Where two pieces of a robot arm join, ten countersunk M3 screws and a 3 mm dowel lie flush in a round seat, and this piece covers them against splashes, dust and fingers. The seat is 86 mm in diameter, 8 mm wide and 1 mm deep below the 88 mm surface beside it. It must come off by hand for service and go back without adhesive; the arm has three such seats, so 7,500 are needed a year.

The cover has to hold itself on and still come off without tools, so I make it an endless elastic band. Oil-resistant NBR suits an arm with greased gears.

A plain rectangular section needs no mould: the bands are sliced from extruded tube, 8 mm wide to fill the seat. As cut, the bore is 83 mm, so the band is stretched by 3.6 % on the 86 mm seat. A bore of 85.2 mm would stretch it by only about 1 %, too little to keep every band snug: that is 0.8 mm on the diameter, and the bore of such a tube varies by about 0.8 mm either way even when it is cured on a mandrel, so some bands would lie loose. I therefore ask for tube cured on a mandrel. At a bore of 83.8 mm the stretch is still 2.6 %, and at 83 mm a finger can still lift the band.

The tube's outside is 85.8 mm, which makes the wall 1.4 mm. In the 1 mm seat the band therefore stands about 0.4 mm proud, which gives a grip for rolling it off. The seat's shoulder keeps it from creeping sideways.

The part in CadQuery (millimetres):

```python
"""Large seam band."""

import cadquery as cq

BAND_T = 1
BAND_STRETCH = 1.5  # a side: the bore as cut is smaller than the seat by this, more than the tube's spread
BAND_WALL = 1.4  # stands proud of the seat, as a grip

r = 44  # barrel
band = 8  # width of the seam band
lip_r = r - BAND_T

# As cut, before it is stretched onto its seat
bore_r = lip_r - BAND_STRETCH
result = cq.Workplane("XY").circle(bore_r + BAND_WALL).circle(bore_r).extrude(-band)
```
